The steering column of a light vehicle needs a housing for its two plastic bushes. It hangs between two upright plates whose inner faces are 44.45 mm apart, centred on the shaft.

Two M6 bolts cross both plates, 24 mm above the shaft's axis and 44 mm apart along it. Each bush has a body 25.08 mm across and 17 mm long, to be pressed in, and a flange 31 mm across and 3 mm thick that stays outside. A collar above and a joint below leave 76.4 mm along the shaft, flanges included, with 0.2 mm of play at each end. The two bolts lie evenly about the middle of this length.

A driver leaning on the wheel puts 300 N across the shaft, 262 mm above the housing's upper end. Make two a year.

With flanges of 3 mm and 0.2 mm of play at both ends, 76.4 mm leaves a block 70 mm long. It is 6061 bar, 44.45 × 53.975 mm in section. The first size is a stock width that fills the gap between the plates, so those two faces can stay as bought.

One 25 mm bore runs right through. Both bushes press into the same cut and therefore line up.

The section is offset: 34 mm above the shaft's axis and 20 mm below. That puts metal round the bolts, with 8.2 mm left between their 6.6 mm holes and the bore, and 7.5 mm under it.

The driver's 300 N acts 297 mm from the block's middle, a moment of 89 N·m. Over bolts 44 mm apart that is about 2 kN each, which the plates on both sides share.

The part in build123d (millimetres):

```python
"""Column block. z runs down the shaft from the block's upper end, and y points up from the shaft's axis."""

from typing import NamedTuple
from build123d import *

LEFT = Vector(1, 0, 0)
UP = Vector(0, 0, 1)
PITCH = {3: 0.5, 4: 0.7, 5: 0.8, 6: 1, 8: 1.25, 10: 1.5, 12: 1.75}  # ISO coarse threads
CLEAR = {3: 3.4, 4: 4.5, 5: 5.5, 6: 6.6, 8: 9, 10: 11, 12: 13}  # ISO 273 clearance holes


class Bore(NamedTuple):
    """A hole from its mouth inward; tap is the length of its thread, and a pointed one ends in the drill's cone."""

    at: tuple
    along: tuple
    d: float
    depth: float
    tap: float = 0
    ream: bool = False
    pointed: bool = False
    fine: float = 0  # the pitch of a thread that isn't coarse

    @property
    def pitch(self):
        return self.fine or PITCH[self.d]


BLOCK_LONG = 70
BLOCK_W = 44.45
BLOCK_SPAN = (-19.975, 34)
BLOCK_BOLTS = ((24, 13), (24, 57))
COLUMN_BUSH = (25, 20, 31, 3)
BLOCK_HOLES = [Bore((-BLOCK_W / 2, y, z), LEFT, CLEAR[6], BLOCK_W) for y, z in BLOCK_BOLTS]


def drill(holes):
    """Cuts the holes from the part being built. A thread has its major diameter, and its tap drill runs on beyond it."""
    cutters = []
    for h in holes:
        mouth = Plane(Vector(h.at) - Vector(h.along).normalized() * 0.01, z_dir=h.along)
        cutters.append(Solid.make_cylinder(h.d / 2, (h.tap or h.depth) + 0.02, mouth))
        if 0 < h.tap < h.depth:
            cutters.append(Solid.make_cylinder((h.d - h.pitch) / 2, h.depth + 0.01, mouth))
        if h.pointed:
            cutters.append(Solid.make_cone(h.d / 2, 0, 0.3 * h.d, mouth.offset(h.depth + 0.02)))
    if cutters:
        add(cutters, mode=Mode.SUBTRACT)


def block(xs, ys, zs, radius=0, axis=Axis.Z, place=Location(), mode=Mode.ADD):
    solid = Solid.make_box(xs[1] - xs[0], ys[1] - ys[0], zs[1] - zs[0], Plane((xs[0], ys[0], zs[0])))
    if radius:
        solid = solid.fillet(radius, solid.edges().filter_by(axis) if axis else solid.edges())
    add(solid.moved(place), mode=mode)


with BuildPart() as piece:
    block((-BLOCK_W / 2, BLOCK_W / 2), BLOCK_SPAN, (0, BLOCK_LONG))
    drill([Bore((0, 0, 0), UP, COLUMN_BUSH[0], BLOCK_LONG)] + BLOCK_HOLES)

result = piece.part
```
